Oil wrung from a skimmer's belt, up to 49 L/h and mixed with coolant, must be caught inside the cover and led out to a customer's funnel at least 120 mm above the tank lid. Taking heights from the lid and depths from the cover wall's outer face, the belt runs 37 mm inside, and the wiper that sheds the oil ends 195 mm up and 19 mm inside; the chute's underside slopes outwards at 40 degrees below level and crosses the face at 166.3 mm, through an opening 102 mm wide from 163 to 193 mm up in a 1.5 mm wall. A bracket 96.7 mm wide over its legs carries the chute from within and moves it 3.5 mm up or 3 mm down; 300 chutes a year are needed.

This is an open trough, bent from one piece of 1.5 mm 304 so that its floor has no seam or hole to leak. Bare stainless suits a surface that is always wet with oil and coolant. It is laser cut, bent, welded to the bracket and passivated.

The trough is 100 mm wide outside, which leaves 1 mm each side in the opening and 97 mm inside for the bracket's legs. Its sides are 16.5 mm high. On the slope they take up 22.8 mm of the opening's height, and the 6.5 mm of adjustment brings that to 29.3 of the 30 mm.

The 81 mm length covers 81 x cos 40° = 62 mm of depth. It starts 4 mm from the belt, 14 mm further in than the wiper's end, and its underside reaches 29 mm outside the wall, the ends of the sides 32 mm. The lip is then 166.3 - 29 x tan 40° = 142 mm up, or 139 mm at the lowest setting.

At the lip the sides are cut down to 5 mm, parallel to the wall.

CAD program (build123d, mm):

```python
"""Chute, drawn with its floor level: x = 0 is the lip, -x runs up the slope towards the belt, and z = 0 is the underside.
CHUTE_ANGLE is the slope measured from the cover's wall, so 40 degrees below level."""

from math import radians, tan
from build123d import *

SHEET = 1.5
CHUTE_W, CHUTE_H, CHUTE_NOSE, CHUTE_ANGLE = 100, 16.5, 5, 50
CHUTE_L = 81


def folded(corners, thickness, radius):
    """Section of a bent sheet: its outside runs anticlockwise through the corners; radius is the inner one."""
    with BuildSketch() as section:
        with BuildLine():
            FilletPolyline(*corners, radius=radius + thickness)
            offset(amount=thickness, side=Side.LEFT)
        make_face()
    return section.sketch


half, cut = CHUTE_W / 2, (CHUTE_H - CHUTE_NOSE) / tan(radians(CHUTE_ANGLE))
with BuildPart() as chute:
    with BuildSketch(Plane.YZ):
        add(folded([(-half, CHUTE_H), (-half, 0), (half, 0), (half, CHUTE_H)], SHEET, SHEET))
    extrude(amount=CHUTE_L, dir=(-1, 0, 0))
    with BuildSketch(Plane.XZ):  # the sides end parallel to the cover's wall
        Polygon((0, CHUTE_NOSE), (0, CHUTE_H), (-cut, CHUTE_H), align=None)
    extrude(amount=half, both=True, mode=Mode.SUBTRACT)

result = chute.part
```
